An underwater camera stands on the flat front cover of a dry hull and looks out through a glass plate. The piece wanted here is the wall between cover and glass, dry inside at 1.51 MPa from outside. The glass measures 52 x 31 mm with 10 mm corners, and a frame presses it on. Four M3 screws run from that frame into blind holes in the cover at ±27.5 and ±14.5 mm from the camera's axis. The camera's board is 36 x 19 mm, and its lens ends 65.8 mm in front of the cover. Lamp plates begin 36 mm to either side. The build is 1,500 vehicles a year, with one each.

The wall has to match the glass outside, clear the camera inside and seal at both ends. One constant section does all three, so it is an extrusion of 6061-T6, sawn and faced to 67 mm. That leaves 1.2 mm between lens and glass.

The outline is the glass's own, 52 x 31 mm, with a 4 mm wall. Its flat sides bend under pressure: taken as a frame of 48 x 27 mm, about 216 N mm per mm at mid-side, or 6 x 216 / 4² = 81 MPa.

Each end has a face groove 2 mm wide and 1.15 mm deep, with 1 mm lands, which squeezes a 1.5 mm O-ring by 23%. A 3 mm wall would leave only 0.5 mm lands.

Four ears with 3.4 mm holes guide the long screws. They lie outside the seals, so the screws need none. Depth presses the joints shut. Hard anodising protects the grooves.

CAD program (build123d, mm):

```python
"""Camera tube, along z from the glass (z = 0) to the cover, round the camera's axis.

HULL_FROM and the values in _Y are measured aft from the tip of the vehicle's nose; FRONT_Y is the cover's face.
"""

import math
from build123d import *

SIDES = (1, -1)  # port, starboard
CLEAR = {2: 2.4, 2.5: 2.9, 3: 3.4, 4: 4.5, 5: 5.5}  # clearance holes, ISO 273 medium
HULL_FROM = 94
FLANGE_T = 6
FACE_GROOVE_W = 2
FACE_GROOVE_DEPTH = 1.15
FRONT_Y = HULL_FROM - FLANGE_T
FRAME_Y, FRAME_LIP, GLASS_T, GLASS_W, GLASS_H, GLASS_R = 13, 2, 6, 52, 31, 10
CAMERA_Y = FRAME_Y + FRAME_LIP + GLASS_T
CAMERA_WALL, CAMERA_EAR, CAMERA_EAR_D = 4, (27.5, 14.5), 8.4


def both(spots):
    """Port spots, each followed by its twin to starboard."""
    return [(s * x, *rest) for x, *rest in spots for s in SIDES]


CAMERA_EARS = both([CAMERA_EAR, (CAMERA_EAR[0], -CAMERA_EAR[1])])


def glass_outline(more=0):
    with BuildSketch() as sketch:
        RectangleRounded(GLASS_W + 2 * more, GLASS_H + 2 * more, GLASS_R + more)
    return sketch.sketch


def eared(more, root):
    """The window's outline, grown by more, with an ear for each of its four screws."""
    with BuildSketch() as sketch:
        add(glass_outline(more))
        for x, z in CAMERA_EARS:
            SlotCenterPoint((x - math.copysign(3.2, x), z - math.copysign(2.5, z)), (x, z), CAMERA_EAR_D)
        fillet([v for v in sketch.vertices() if 0.55 < min(math.dist((v.X, v.Y), ear) for ear in CAMERA_EARS) / CAMERA_EAR_D < 0.95], root)
    return sketch.sketch


CAMERA_LENGTH = FRONT_Y - CAMERA_Y


def camera_section():
    with BuildSketch() as sketch:
        add(eared(0, 1))
        add(glass_outline(-CAMERA_WALL), mode=Mode.SUBTRACT)
        with Locations(*CAMERA_EARS):
            Circle(CLEAR[3] / 2, mode=Mode.SUBTRACT)
    return sketch.sketch


with BuildPart() as part:
    extrude(camera_section(), CAMERA_LENGTH)
    with BuildSketch(Plane.XY, Plane.XY.offset(CAMERA_LENGTH - FACE_GROOVE_DEPTH)):
        add(glass_outline((FACE_GROOVE_W - CAMERA_WALL) / 2))
        add(glass_outline((-FACE_GROOVE_W - CAMERA_WALL) / 2), mode=Mode.SUBTRACT)
    extrude(amount=FACE_GROOVE_DEPTH, mode=Mode.SUBTRACT)

result = part.part
```
